A circuit board sits in the open gap between the knee drive and the thigh tube of an exoskeleton's right leg, and it needs a cover on the outer side. From the knee axis and the leg's mid-plane, x is outward, y rearward and z up. The board is 32 × 88 mm, centred on y −9, z 134, with its parts facing outward from x −9. The drive housing ends at y −26, and its panelled outer face, x 21, has M3 threads at y −34, z 92 and 172. The 26 mm thigh sleeve stands behind the board and reaches x 13. It leans 7° rearward as it rises, so its front is at y 8.6 at z 78 and at y 21 at z 179.5. From z 163 up, a clamp 29 mm wide stands round it, with its front at y 17 and rounded corners. A 10 mm leg cable comes up from below at x 23, y −10, with two thin sensor leads inward of it at x 13 and x 0, and the motor's wires come in from above, where a cap begins at z 182. The cover has to come off for service. Make 100 a year.

The cover spans from the housing to the thigh sleeve, so it is an arch with rounded shoulders. That is easy to print and dear to mould for 100 a year, so it is printed in PETG on its outer face, with support under the flange, which hangs out 10.5 mm, and under the rounded shoulders.

It runs from z 78 to 179.5, which leaves 2.5 mm below the cap. The outer wall is 2 mm thick and stands at x 32, so the leg cable has room to turn in and reach the board. The rear edge stops at x 13.5, 0.5 mm clear of the sleeve at the foot. The edge is upright and the sleeve leans away, so the gap grows to 4.7 mm just below the clamp, which the edge clears by 1.9 mm.

A 2 mm flange lies on the housing's panel and takes both M3 screws, so two screws free the cover. The floor has a notch 14 mm wide, open on the inner side, for the 10 mm cable and the two thin leads, and the roof is open over the gap for the motor's wires.

The part in build123d (millimetres):

```python
"""Right driver cover. It is the left one mirrored, so outward is -x in the finished part."""

import math
from functools import cache
from build123d import *

SCREW_OFFSET = 62
BOX_HALF = 20
BOX_DEEP = 36
KNEE_END = 52
COLLAR_Z = 130
COVER_BOLTS = [(-34, 92), (-34, 172)]
CLEAR = {3: 3.4, 4: 4.5, 5: 5.5, 6: 6.6, 8: 9}
CUT = Mode.SUBTRACT
X, Y, Z = Vector(1, 0, 0), Vector(0, 1, 0), Vector(0, 0, 1)


def outline(*corners):
    """A face through corners (u, v) or (u, v, radius)."""
    points, ends, edges = [Vector(c[0], c[1]) for c in corners], [], []
    for k, (corner, here) in enumerate(zip(corners, points)):
        back, on = (points[k - 1] - here).normalized(), (points[(k + 1) % len(points)] - here).normalized()
        r, half = sum(corner[2:]), math.radians(back.get_angle(on)) / 2
        ends.append((here + back * (r / math.tan(half)), here + on * (r / math.tan(half))))
        if r:
            edges.append(Edge.make_three_point_arc(ends[k][0], here + (back + on).normalized() * (r / math.sin(half) - r), ends[k][1]))
    edges += [Edge.make_line(ends[k - 1][1], end[0]) for k, end in enumerate(ends) if (ends[k - 1][1] - end[0]).length > 1e-6]
    face = Face(Wire.combine(edges, 1e-5)[0])
    return face if face.normal_at().Z > 0 else -face


def patch(u0, u1, v0, v1, r=0):
    return outline((u0, v0, r), (u1, v0, r), (u1, v1, r), (u0, v1, r))


def prism(axis, sketch, a, b, mode=Mode.ADD):
    """Extrudes a sketch from a to b along x (drawn in y, z), y (in x, z) or z (in x, y)."""
    plane, way = {"x": (Plane.YZ, X), "y": (Plane.XZ, Y), "z": (Plane.XY, Z)}[axis]
    extrude([f.moved(Pos(way * min(a, b)) * plane.location) for f in sketch.faces()], amount=abs(b - a), dir=way, mode=mode)


def bore(at, way, d, depth, mode=CUT):
    add(Solid.make_cylinder(d / 2, depth, Plane(at, z_dir=way)), mode=mode)


@cache
def make_left_driver_cover():
    """Arches over the knee's servo board, between the housing and the thigh sleeve."""
    back, low, high, seat = BOX_DEEP - SCREW_OFFSET + 0.4, 78, KNEE_END + COLLAR_Z - 2.5, BOX_HALF + 1
    with BuildPart() as cover:
        prism("z", outline((seat, -40), (seat + 2, -40), (seat + 2, -29.5), (32, -26, 8), (32, 12, 16), (13.5, 20.5), (13.5, 8), (-8, 8), (-8, back), (seat, back)), low, high)
        prism("z", outline((seat, -27.5), (30, -24.5, 6), (30, 10.5, 14), (13, 18.4), (10, 18.4), (10, 12), (-9, 12), (-9, -27.5)), low + 2, high - 1.5, CUT)
        prism("z", patch(-9, 14, -27, 30), high - 2, high, CUT)  # the motor's wires come in here
        prism("z", patch(-15, 29, -17, -3, 6), low, low + 2, CUT)  # and the leg cable here
        for y, z in COVER_BOLTS:
            bore((seat, y, z), X, CLEAR[3], 2)
    return cover.part


piece = make_left_driver_cover()
about = Plane.YZ

with BuildPart() as part:
    add(piece)
    mirror(about=about, mode=Mode.REPLACE)

result = part.part
```
